Four of these guide a hand-pushed cutter along an aluminium track. Heights are in mm above the track's plane.

- Each runs against a 3 mm round bead whose centre is 4.2 high and 12.65 from the roller's axis.
- The rib behind the bead is 13.15 from the axis.
- The carriage plate is 11 above the plane.
- The axle is a shoulder screw hung from that plate: shoulder 5 across and 6 long, then a head 9 across and 4 high.
- The roller must keep the cutter from lifting as well as guide it sideways.
- Side load is 170 N with all four on the track.
- Aluminium chips and rain, no lubricant; the anodised track must not wear.
- 6,000 a year.

Running dry on anodised aluminium points to acetal, turned from bar.

A groove round the rim takes the bead, so one roller guides both sideways and up and down. It is 3.1 mm wide with a rounded bottom 22 mm across, which leaves 0.15 mm to the bead. The rim, 25.4 mm across, clears the rib by 0.45 mm.

The roller is 9.9 mm thick and runs 0.9 mm above the track and 0.2 mm under the plate. A recess 10 mm across and 4.2 mm deep swallows the screw's head, so nothing scrapes below.

The 5.1 mm bore is 5.7 mm long, so the shoulder clamps the plate and not the roller. Its mean bearing pressure is 170 / (5 × 5.7) = 6 MPa. But the bead pushes 3.75 mm below the bore's middle, which is past its lower end, so the pressure at that end rises to 6 × (1 + 6 × 3.75 / 5.7) = 30 MPa. Acetal yields at about 65 MPa, so the bore won't crush, but 30 MPa is well above what dry acetal bears in steady running, and that edge will wear first. How fast it wears is still to be tried on a cutter.

CAD program (CadQuery, mm):

```python
"""Roller. Z runs up its axis from its underside, which is 0.9 mm above the track's plane."""

import cadquery as cq

SHOULDER_D = 5
BEAD = 3
BEAD_HIGH = 4.2
ROLLER_D, ROLLER_ROOT, ROLLER_T, ROLLER_LOW = 25.4, 22, 9.9, 0.9
ROLLER_BORE, ROLLER_RECESS = SHOULDER_D + 0.1, (10, 4.2)  # for the shoulder screw
ROLLER_GROOVE = [BEAD_HIGH - ROLLER_LOW + s * (BEAD / 2 + 0.05) for s in (-1, 1)]

rim, root, (recess, deep), (low, high) = ROLLER_D / 2, ROLLER_ROOT / 2, ROLLER_RECESS, ROLLER_GROOVE

result = (
    cq.Workplane("XZ")
    .moveTo(recess / 2, 0)
    .lineTo(rim, 0)
    .lineTo(rim, low)
    .lineTo(root + BEAD / 2, low)
    .tangentArcPoint((root, low + BEAD / 2), relative=False)
    .lineTo(root, high - BEAD / 2)
    .tangentArcPoint((root + BEAD / 2, high), relative=False)
    .lineTo(rim, high)
    .lineTo(rim, ROLLER_T)
    .lineTo(ROLLER_BORE / 2, ROLLER_T)
    .lineTo(ROLLER_BORE / 2, deep)
    .lineTo(recess / 2, deep)
    .close()
    .revolve(360, (0, 0), (0, 1))
)
```
